Two shafts and an idler pin of a curtain robot's drive need support at their rear ends, all at once, as this part closes the gear case; the rear bearings, 8 × 3 mm, carry up to 38 N. In mm from the wheel shaft's axis and the plane of the case's posts, the second shaft lies 16.05 left and 14.45 down, the 5 mm pin 1.06 left and 14.96 down, both bearings reach 3 and the pin's end 2.75 behind the plane, and three posts of 4.8 with 1.85 holes stand 16.3 to each side at 0.2 down and 5 right at 27.4 down. Two motor-plate tabs of 4 × 1.5 arrive 11.55 and 20.55 left, 28.5 to 30 down, while a switch (15 right, 27 down, rear face 21.85 before the plane) and a 3 mm screw tip (on the middle line, 29 down, 13 before it) must not escape rearward, nor may wires from their slot, 23.6 right and 27.8 down; 7 mm is free behind, two snap arms of the housing pass 21.1 to each side beside the upper posts, and 200,000 are made a year.

The hard part is assembly: two loose shaft ends, a pin and two tabs have to enter together. I let the posts guide the cover first. Two collars, 5 mm long, slide over the upper posts, one round and one slotted to allow for pitch error. Only then do 1 mm funnels reach the bearings and the pin, and flared slots the tabs.

All bearing and pin seats are in one mould half, so their spacing doesn't depend on how the halves meet. The bearing seats are 8.05 mm wide and have a lip behind the outer ring.

PA6-GF30 holds the seats under a load that never goes away. The plate is 1.8 mm thick, with a rim that stands 4.5 mm deep to stiffen it.

Two fingers reach forward from the plate. One ends 0.3 mm behind the switch and the other 0.2 mm behind the screw's tip, so neither part needs a fastening of its own.

The model, in CadQuery:

```python
"""Gear cover. Carries the rear bearings and the idler pin's end; its collars go on first, and funnels find the shafts. One finger keeps the home switch in its holes, the other the lead screw's tip in its steady. x runs to the right as seen from the front, y rearward and z up; the wheel shaft's axis is at x = 0, z = 132, and the plane of the posts' ends at y = 13."""

import math
import cadquery as cq

DRAFT = 0.6
WALL = 1.8
WHEEL_Z = 132
SPUR_M = 0.6
SPUR_TEETH = 18
IDLER_TEETH = 32
TRAIN_L = 21.6
TRAIN_ANGLE = 48
SHAFT_REAR_Y = 13
BEARING_D = 8
BEARING_W = 3
SEAT_D = BEARING_D + 0.05
PIN_BODY_D = 5
MOTOR_Z = 102
PLATE_T = 1.5
TAB_W = 4
TAB_X = 4.5
IDLER_REACH = SPUR_M * (SPUR_TEETH + IDLER_TEETH) / 2  # far enough from the wheel for the idler's pin to pass the tyre
IDLER_ANGLE = TRAIN_ANGLE - math.degrees(math.acos(TRAIN_L / 2 / IDLER_REACH))
IDLER_X, IDLER_Z = -IDLER_REACH * math.sin(math.radians(IDLER_ANGLE)), WHEEL_Z - IDLER_REACH * math.cos(math.radians(IDLER_ANGLE))
MOTOR_X, COUNTER_Z = -TRAIN_L * math.sin(math.radians(TRAIN_ANGLE)), WHEEL_Z - TRAIN_L * math.cos(math.radians(TRAIN_ANGLE))
SHAFTS = [(0, WHEEL_Z), (MOTOR_X, COUNTER_Z)]
BAR_Z = 69.5
BAR_H = 9
STROKE = 22.5
SCREW_TIP_D = 3
HOME_X = 15
HOME_Y = -11.5
HOME_T = 5.3
PLUNGER_OUT = 2.2
HOME_PRESS = 1.7
STEADY_Z = 102
STEADY_T = 2
HOME_Z = BAR_Z + BAR_H + STROKE + PLUNGER_OUT - HOME_PRESS
COVER_RIM_Y = 17.5
NECK_X = 24.5
TRAY_TOP_Z = 137.8
BEARING_BOSS_D, BEARING_LIP = 11.4, 0.9
POST_D = 4.8
CLEAR_D = 2.5
COVER_SCREWS, COVER_COLLAR_L = [(-16.3, 131.8), (16.3, 131.8), (5, 104.6)], 5


def at(y):
    """A workplane in (x, z) at this y; positive extrusions go forward, negative ones rearward."""
    return cq.Workplane("XZ", origin=(0, y, 0))


def widened(size, length, angle=DRAFT):
    """The size at the root of a drafted feature that has this size at its tip."""
    return size + 2 * abs(length) * math.tan(math.radians(angle))


def locators(size, y):
    """Outlines for two collars that go over the ends of posts: a round one, and one that is slotted toward it."""
    return at(y).pushPoints(COVER_SCREWS[:1]).circle(size / 2).pushPoints(COVER_SCREWS[1:2]).slot2D(size + 0.5, size)


face, back, idler, pin_bore = SHAFT_REAR_Y, SHAFT_REAR_Y + WALL, (IDLER_X, IDLER_Z), PIN_BODY_D + 0.1
corners = [(-NECK_X, MOTOR_Z - 3), (NECK_X, MOTOR_Z - 3), (NECK_X, 108), (20.3, 113), (20.3, TRAY_TOP_Z), (-20.3, TRAY_TOP_Z), (-20.3, 126), (-NECK_X, 123)]
outline = cq.Sketch().polygon(corners + corners[:1]).vertices().fillet(2).reset()
dish = cq.Sketch().face(outline.wires().val().offset2D(-1.2)[0])
outline.reset()

cover = at(face).placeSketch(outline).extrude(face - COVER_RIM_Y, taper=DRAFT)
cover = cover.cut(at(COVER_RIM_Y).placeSketch(dish).extrude(COVER_RIM_Y - back, taper=DRAFT))

# fingers for the home switch and the lead screw's steady
cover = cover.union(at(face).center(HOME_X, HOME_Z + 2.3).rect(1.8, 4).extrude(face - (HOME_Y + HOME_T / 2 + 0.3), taper=DRAFT))
cover = cover.union(at(face).center(0, STEADY_Z + STEADY_T / 2).rect(2.4, STEADY_T).extrude(face - (SCREW_TIP_D / 2 + 0.2), taper=DRAFT))

# seats for the bearings of both shafts, with a lip behind the outer rings
cover = cover.union(at(face).pushPoints(SHAFTS).circle(BEARING_BOSS_D / 2).extrude(-(BEARING_W + BEARING_LIP)))
cover = cover.cut(at(face).pushPoints(SHAFTS).circle(SEAT_D / 2).extrude(-BEARING_W))
cover = cover.cut(at(face + BEARING_W).pushPoints(SHAFTS).circle((BEARING_D - 1.6) / 2).extrude(-BEARING_LIP))

# blind bore for the idler's pin
cover = cover.union(at(face).pushPoints([idler]).circle((pin_bore + 3.4) / 2).extrude(-(BEARING_W + BEARING_LIP)))
cover = cover.cut(at(face).pushPoints([idler]).circle(pin_bore / 2).extrude(-BEARING_W))

# funnels
for bore, places in ((SEAT_D, SHAFTS), (pin_bore, [idler])):
    cover = cover.union(at(face).pushPoints(places).circle((bore + 3.3) / 2).extrude(1))
    cover = cover.cut(at(face - 1).pushPoints(places).circle(widened(bore, 1.5, 35) / 2).extrude(-1.5, taper=35))

# collars
mouth, collar_bore = face - COVER_COLLAR_L, widened(POST_D + 0.12, COVER_COLLAR_L, 1)
cover = cover.union(locators(collar_bore + 2.2, face).extrude(COVER_COLLAR_L, taper=DRAFT))
cover = cover.cut(locators(collar_bore, mouth).extrude(-COVER_COLLAR_L, taper=1))
cover = cover.cut(locators(collar_bore + 0.7, mouth).extrude(-0.45, taper=40))
cover = cover.cut(at(face).pushPoints(COVER_SCREWS).circle(CLEAR_D / 2).extrude(-WALL))

# slots for the motor plate's tabs, flared where these enter
tabs = [(MOTOR_X - TAB_X, MOTOR_Z + PLATE_T / 2), (MOTOR_X + TAB_X, MOTOR_Z + PLATE_T / 2)]
cover = cover.cut(at(face).pushPoints(tabs).rect(TAB_W + 0.1, PLATE_T + 0.1).extrude(-WALL))
cover = cover.cut(at(face).pushPoints(tabs).rect(TAB_W + 1.1, PLATE_T + 1.1).extrude(-0.62, taper=40))

result = cover
```
